- A fixed shaft on which a therapy station's hand unit turns by 90 degrees either way. Distances run forward from the front face of the block that holds it.
- Block: 40 mm bore, 51 mm deep, with an M6 set screw from above at −9, which drops into a hole in the shaft. Retaining compound holds the shaft in the bore.
- The hand unit runs on two flanged bronze bushes of 40 mm bore, at 6 to 26 and 77 to 97. The flanges are 2 mm thick; 0.2 mm of end play is wanted at each.
- A retaining washer is screwed to the front end.
- A 6 mm plunger at 37 locks the turn every 30 degrees, against 30 N m. It reaches 5 mm into the shaft.
- Leads of 8.5 and 4.5 mm enter from one side behind −31 and leave at the front. A 3 mm lead leaves upward at −26.
- The front bush presses down with up to 2,000 N.
- 80 a year.

Leads have to pass through the middle, so this is a thick tube: 40 mm outside, 25 mm bore. The two larger leads stack to 13 mm and still have room to twist. Stainless 303 turns well and needs no coating under the bushes.

A 48 mm collar, 3.8 mm wide, seats against the block and leaves the rear flange its 0.2 mm. The front end stands 0.2 mm proud of the other flange, so the washer can be tightened hard. Its four M3 threads lie in the middle of the 7.5 mm wall.

Seven 6.1 mm holes take the plunger. They make the weakest section, about 2,000 mm³: 2,000 N × 50 mm gives 50 MPa there. The plunger's 30 N m / 20 mm = 1,500 N presses on the hole's wall with about 50 MPa.

A slot 24 mm high, open at the rear end, lets the leads in sideways; a 10 mm hole lets the small one out.

The part in build123d (millimetres):

```python
"""Roll shaft. x runs forward along its axis and z points up; the block's front face, from which the brief counts, is at x = 137."""

import math
from build123d import *

BLOCK_X = (86, 137)
SHAFT_D, SHAFT_BORE, SHAFT_COLLAR, SHAFT_START, SHAFT_PIN_X = 40, 25, 48, 88, 128  # the shaft is turned to 40 h8 (39.961 to 40.000), and drawn at 39.95
LEAD_GATE = (106, 24)
PANEL_WINDOW = (111, 10)
NECK_X = (143, 222)
BUSH_FLANGE = (50, 2)
ROLL_RANGE = 90
END_PLAY = 0.2
BRACKET_T = 12
SHAFT_END = NECK_X[1] + BRACKET_T + BUSH_FLANGE[1] + END_PLAY
EAR_SCREW_R = 16.5
PLUNGER_X = 174
PLUNGER_PIN = 6
INDEX_STEP = 30
UP = (0, 0, 1)
DOWN = (0, 0, -1)
AHEAD = (1, 0, 0)
BACK = (-1, 0, 0)
FAR = (0, 1, 0)
CUT = Mode.SUBTRACT


def sin(degrees):
    return math.sin(math.radians(degrees))


def cos(degrees):
    return math.cos(math.radians(degrees))


def tan(degrees):
    return math.tan(math.radians(degrees))


def polar(r, degrees, centre=(0, 0)):
    return centre[0] + r * cos(degrees), centre[1] + r * sin(degrees)


def pair(v):
    return -v, v


def outline(corners, plane=Plane.XY):
    """A face from its corners (x, y) or (x, y, radius)."""
    points, runs = [Vector(c[0], c[1]) for c in corners], []
    for k, p in enumerate(points):
        r = corners[k][2] if len(corners[k]) > 2 else 0
        a, b = (points[k - 1] - p).normalized(), (points[(k + 1) % len(points)] - p).normalized()
        half = a.get_angle(b) / 2
        runs.append((p + a * (r / tan(half)), p + (a + b).normalized() * (r / sin(half) - r), p + b * (r / tan(half))) if r else (p, p, p))
    edges = []
    for (a, m, b), following in zip(runs, runs[1:] + runs[:1]):
        if (a - b).length > 1e-6:
            edges.append(Edge.make_three_point_arc(a, m, b))
        if (following[0] - b).length > 1e-6:
            edges.append(Edge.make_line(b, following[0]))
    face = Face(Wire(edges))
    return plane * (face if face.normal_at().Z > 0 else -face)


def oblong(x0, x1, y0, y1, r=0):
    return [(x0, y0, r), (x1, y0, r), (x1, y1, r), (x0, y1, r)]


def prism(corners, start, end, axis="Z", mode=Mode.ADD):
    """Extrudes an outline along an axis. Its corners are (x, y) for Z, (x, z) for Y and (y, z) for X."""
    plane = {"Z": Plane.XY.offset(start), "Y": Plane.XZ.offset(-start), "X": Plane.YZ.offset(start)}[axis]
    extrude(outline(corners, plane), end - start, dir={"Z": UP, "Y": FAR, "X": AHEAD}[axis], mode=mode)


def turned(profile, plane=Plane.XY, mode=Mode.ADD):
    """Revolves a profile of (radius, height) or (radius, height, fillet) about the plane's normal."""
    add(plane * Solid.revolve(outline(profile, Plane.XZ), 360, Axis.Z), mode=mode)


def holes(d, points, way, depth, sink=0, counterbore=None):
    """Drills from each point along the way. sink: diameter of a 90 degree countersink; counterbore: (diameter, depth)."""
    mouth = [(sink / 2, 0), (d / 2, (sink - d) / 2)] if sink else [(counterbore[0] / 2, 0), (counterbore[0] / 2, counterbore[1]), (d / 2, counterbore[1])] if counterbore else [(d / 2, 0)]
    tool = Solid.revolve(outline([(0, 0), *mouth, (d / 2, depth), (0, depth)], Plane.XZ), 360, Axis.Z)
    add([Plane(p, z_dir=way) * tool for p in points], mode=CUT)


EAR_SCREWS = [polar(EAR_SCREW_R, 45 + 90 * k) for k in range(4)]


def lead_gate():
    """The opening in the +y side of block and shaft, where the leads go in."""
    return oblong(BLOCK_X[0] - 10, LEAD_GATE[0], *pair(LEAD_GATE[1] / 2), 6.5)


r, seat, shoulder = SHAFT_D / 2, BLOCK_X[1], NECK_X[0] - BUSH_FLANGE[1] - END_PLAY
with BuildPart() as shaft:
    turned([(SHAFT_BORE / 2, SHAFT_START), (r - 0.8, SHAFT_START), (r - 0.025, SHAFT_START + 1.5), (r - 0.025, seat), (SHAFT_COLLAR / 2, seat), (SHAFT_COLLAR / 2, shoulder),
            (r - 0.025, shoulder), (r - 0.025, SHAFT_END - 0.8), (r - 0.8, SHAFT_END), (SHAFT_BORE / 2, SHAFT_END)], Plane.YZ)
    prism(lead_gate(), 0, r, "Y", CUT)
    holes(PANEL_WINDOW[1], [(PANEL_WINDOW[0], 0, r + 1)], DOWN, r + 1)
    holes(6.1, [(SHAFT_PIN_X, 0, r + 1)], DOWN, r + 1)
    for a in range(-ROLL_RANGE, ROLL_RANGE + 1, INDEX_STEP):
        holes(PLUNGER_PIN + 0.1, [(PLUNGER_X, r * sin(a), r * cos(a))], (0, -sin(a), -cos(a)), 10)
    holes(3, [(SHAFT_END, *p) for p in EAR_SCREWS], BACK, 9)

result = shaft.part
```
